- Fixed axle of a robot's shoulder. The arm and several belt wheels turn on it, and it also ties two side plates together.
- Side plates: 3 mm thick, inner faces 216 mm apart, each with a Ø12 hole.
- Outside each plate sits a cap with a Ø12 recess, 2 mm deep, drawn in by an M6 × 16 screw.
- Everything that turns has sintered bushes of 16 mm bore, spread along the length.
- Radial load: allow 1,000 N at mid-span for arm weight and belt pulls together.
- Slow swinging motion, four hours a day, indoors.
- Parts are slid on from one end.
- Yearly need: 60.

The bushes need a smooth, straight journal, so the spindle is C45 bar, turned and ground to Ø15.95. With 1,000 N at mid-span the moment is 1,000 × 216 / 4 = 54 N m, and the stress 54,000 / 398 = 136 MPa. C45 carries this comfortably.

The same axle has to space the plates. Its 16 mm body therefore ends in square shoulders exactly 216 mm apart, and the caps clamp the plates against them. The side plates cannot be drawn in on the turning parts, however hard the screws are tightened.

Each end is Ø11.95 and 4.5 mm long. It passes the 3 mm plate and enters the cap, but stays 0.5 mm short of the recess floor, so the screw's force goes into the plate. Both ends are tapped M6, 16 mm deep. Chamfers help the bushes on.

The model, in build123d:

```python
"""Shoulder spindle."""

import math
from build123d import *

SHAFT_FIT = 0.05
LEAD_IN = 0.5
PITCH = {3: 0.5, 4: 0.7, 5: 0.8, 6: 1}  # ISO 261
TURRET_IN = 108
BAR_THREAD = 16
BUSH = (16, 20, 8, 24, 2)  # flanged sintered bush: bore, outside, length, flange, its thickness
SPINDLE_D = BUSH[0]
SPINDLE_END, SPINDLE_END_L = 12, 4.5
FLIP = Rot(180, 0, 0)


def section(points, broken=()):
    """Half section of a turned piece from (radius, z) corners; those numbered in broken get a lead-in chamfer."""
    with BuildSketch() as half:
        Polygon(*points, align=None)
        if broken:
            chamfer([v for v in half.vertices() if any(math.dist((v.X, v.Y), points[k]) < 1e-6 for k in broken)], LEAD_IN)
    return Plane.XZ * half.sketch


def blind_thread(size, depth):
    """A tapped hole down from z = 0 at each current location, with the tap drill's run-out and point."""
    core, floor = (size - PITCH[size]) / 2, depth + 3 * PITCH[size]
    with BuildPart(mode=Mode.PRIVATE) as tool:
        revolve(section([(0, 0), (0, -floor - 0.6 * core), (core, -floor), (core, -depth), (size / 2, -depth), (size / 2, 0)]), Axis.Z)
    return tool.part


def spindle_blank(half, diameter):
    """Its shoulders lie on the inner faces of two plates."""
    end, tip = (SPINDLE_END - SHAFT_FIT) / 2, half + SPINDLE_END_L
    with BuildPart() as blank:
        revolve(section([(0, -tip), (end, -tip), (end, -half), (diameter / 2, -half), (diameter / 2, half), (end, half), (end, tip), (0, tip)], (1, 3, 4, 6)), Axis.Z)
    return blank.part


half = TURRET_IN

with BuildPart() as spindle:
    add(spindle_blank(half, SPINDLE_D - SHAFT_FIT))
    with Locations(Pos(0, 0, half + SPINDLE_END_L), FLIP * Pos(0, 0, half + SPINDLE_END_L)):
        add(blind_thread(6, BAR_THREAD), mode=Mode.SUBTRACT)

result = spindle.part
```
